This cover closes the top of a survey drone's hull, over its batteries and antennas, and is lifted off by hand at every battery change. Datum: the top of the hull's gasket, when pressed, and the hull's axis, y towards the tail.

- Seat: gasket ring 425 to 434 across, round a hull lip 424 across.
- Two upright antennas, 27.5 across, at y = -114 and -9, reach 92 up and may stand through the cover. A rubber lip seal for each, 39 across and 1 thick, is glued under the skin and wipes the antenna.
- A satellite antenna and compass at y = 148, 50 across and 72 high, stays covered and must receive through the skin.
- Battery handles reach 35 up at x = ±58.
- Two bought quarter-turn catches at x = ±184 snap into 12.2 mm holes in a level surface 20.5 up. Their wings are 30 long and need finger room.
- Rain, sun and rotor wash.
- 200 a year.

At 200 a year a 434 mm cover doesn't earn an injection mould. I form it from ABS sheet, to a wall of about 2.2 mm, rout the holes and paint it. ABS also lets the satellite signals through, which metal would not.

The rim rises in two steps, which stiffen the edge that presses on the gasket. The crown reaches about 66 mm, with a strip along the middle sunk to 61.5 mm, and the upright antennas stand through that strip. Their 30 mm holes leave 1.25 mm round each. Rain would run through that gap onto the batteries, so the lip seals close it from below; at 39 mm across, they have about 4 mm of skin round each hole to be glued to. Only the compass needs more height, so it gets a hump of its own, 79.5 mm high, with 5.5 mm to spare inside. Raising the whole crown would add sheet and drag.

Each catch sits in a sloping pocket whose floor is at the catch's working height, with room round the wing for fingers. Walls lean and corners are rounded, so the sheet draws without tearing and leaves the tool.

The model, in build123d:

```python
"""Dome. Heights are from the ground under the aircraft: the top of the pressed gasket is at z = 514.5."""

import math
from functools import cache
from build123d import *

CUT = Mode.SUBTRACT
Z = Vector(0, 0, 1)
BODY_R = 217
DOME_Z, DOME_WALL = 514.5, 2.2
CROWN_R, CROWN_H, CROWN_Z = 204, 59, 526
CHANNEL_TOP, CHANNEL_SPHERE, CHANNEL_SLOPE, CHANNEL_THINNING = 576, 520, 33, 0.85
CHANNEL_HALF = [(-220, 50), (-165, 59), (-110, 65), (-55, 68), (0, 68), (55, 68), (110, 67), (165, 64), (220, 60)]  # y, half width at the foot
HUMP_Y, HUMP_TOP, HUMP_FOOT, HUMP_CAP = 148, 594, (118, 94), (82, 60)
CATCH_R, CATCH_Z, CATCH_HOLE = 184, 535, 12.2
STUB_ANTENNAS = (-114, -9)
ANTENNA_HOLE = 30


def peg(d, start, way, length, mode=Mode.ADD):
    """A cylinder from start along way, added to the piece being built."""
    add(Solid.make_cylinder(d / 2, length, Plane(origin=start, z_dir=way)), mode=mode)


def hole(d, start, way, length):
    peg(d, start, way, length, CUT)


def slab(xs, ys, zs, mode=Mode.ADD):
    """A box between the given limits, added to the piece being built."""
    (x0, x1), (y0, y1), (z0, z1) = sorted(xs), sorted(ys), sorted(zs)
    add(Solid.make_box(x1 - x0, y1 - y0, z1 - z0, Plane((x0, y0, z0))), mode=mode)


def both(half):
    return -half, half


def outline(points, radius=0, inset=0):
    """A polygon, drawn in by inset, with its corners rounded."""
    with BuildSketch() as sketch:
        with BuildLine():
            Polyline(*points, close=True)
        make_face()
        if inset:
            offset(amount=-inset, kind=Kind.INTERSECTION)
        if radius:
            fillet(sketch.vertices(), radius)
    return sketch.sketch


def channel(wall):
    """What the sunk strip takes off the crown: a trough with sloping sides, down to a flatter sphere."""
    rise, centre = math.tan(math.radians(CHANNEL_SLOPE)), CHANNEL_TOP - CHANNEL_SPHERE
    with BuildPart() as part:
        for y, half in CHANNEL_HALF:
            foot = centre + math.sqrt(CHANNEL_SPHERE ** 2 - half ** 2 - y ** 2) - wall * math.hypot(1, rise)
            with BuildSketch(Plane.XZ.offset(-y)):
                add(outline([(-half + 8 / rise, foot - 8), (half - 8 / rise, foot - 8), (half + 40 / rise, foot + 40), (-half - 40 / rise, foot + 40)]))
        loft()
        with Locations((0, 0, centre)):
            Sphere(CHANNEL_SPHERE - CHANNEL_THINNING * wall, rotation=(90, 0, 0), mode=CUT)
        slab(both(300), both(300), (0, CROWN_Z + 7 - wall), CUT)
    return part.part


def hump(wall):
    side = 0.8 * wall  # the sheet thins here
    with BuildPart() as part:
        for z, (w, l), r in ((CROWN_Z + 8, HUMP_FOOT, 36), (HUMP_TOP - wall, HUMP_CAP, 24)):
            with BuildSketch(Plane.XY.offset(z)), Locations((0, HUMP_Y)):
                RectangleRounded(w - 2 * side, l - 2 * side, r - side)
        loft()
        fillet(part.faces().sort_by(Axis.Z)[-1].edges(), 9 - wall)
    return part.part


def catch_pocket(wall):
    with BuildPart() as part:
        for z, grown in ((CATCH_Z - wall, wall * 0.8), (CATCH_Z + 40, wall + 15)):
            with BuildSketch(Plane.XY.offset(z)), Locations((CATCH_R + 22, 0)):
                RectangleRounded(80 + 2 * grown, 40 + 2 * grown, 17 + grown)
        loft()
        fillet(part.faces().sort_by(Axis.Z)[0].edges(), 3 + wall)
    return part.part


@cache
def dome_body(wall):
    """The dome as a solid, drawn in by wall: a beaded rim, the crown, the sunk strip, the compass hump and the pockets for the catches."""
    r, bead, ledge, shoulder = BODY_R - wall, BODY_R - 6.5 - wall, DOME_Z + 9.5 - wall, CROWN_Z + 5.5 - wall
    with BuildPart() as part:
        with BuildSketch(Plane.XZ):
            with BuildLine():
                skirt = Polyline((0, DOME_Z - 2 * wall), (r, DOME_Z - 2 * wall), (r - 0.5, ledge - 4.5 + wall))
                first = RadiusArc(skirt @ 1, (r - 5 + wall, ledge), wall - 4.6)
                step = Polyline(first @ 1, (bead, ledge), (bead - 0.3, shoulder - 4.5 + wall))
                second = RadiusArc(step @ 1, (bead - 4.8 + wall, shoulder), wall - 4.6)
                Polyline(second @ 1, (0, shoulder), skirt @ 0)
            make_face()
            with BuildSketch(mode=Mode.PRIVATE) as crown:
                with Locations((0, CROWN_Z)):
                    Ellipse(CROWN_R - wall, CROWN_H - 1.1 * wall)  # the sheet stays thickest here
                with Locations((0, CROWN_Z + 1)):
                    Rectangle(BODY_R, BODY_R, align=Align.MIN, mode=Mode.INTERSECT)
            add(crown.sketch)
        revolve(axis=Axis.Z)
        add(channel(wall), mode=CUT)
        add(hump(wall))
        with PolarLocations(0, 2):
            add(catch_pocket(wall), mode=CUT)
        crown = [e for f in part.faces().filter_by(GeomType.REVOLUTION) for e in f.edges()]
        fillet([e for e in crown if e.bounding_box().size.Y < 70 and abs(e.center().X) > 130 and e.geom_type != GeomType.ELLIPSE], 4 - wall)
    return part.part


@cache
def make_dome():
    with BuildPart() as part:
        add(dome_body(0))
        add(dome_body(DOME_WALL), mode=CUT)
        for y in STUB_ANTENNAS:
            hole(ANTENNA_HOLE, (0, y, CATCH_Z), Z, 60)
        for x in both(CATCH_R):
            hole(CATCH_HOLE, (x, 0, CATCH_Z + 1), -Z, 5)
    return part.part


result = make_dome()
```
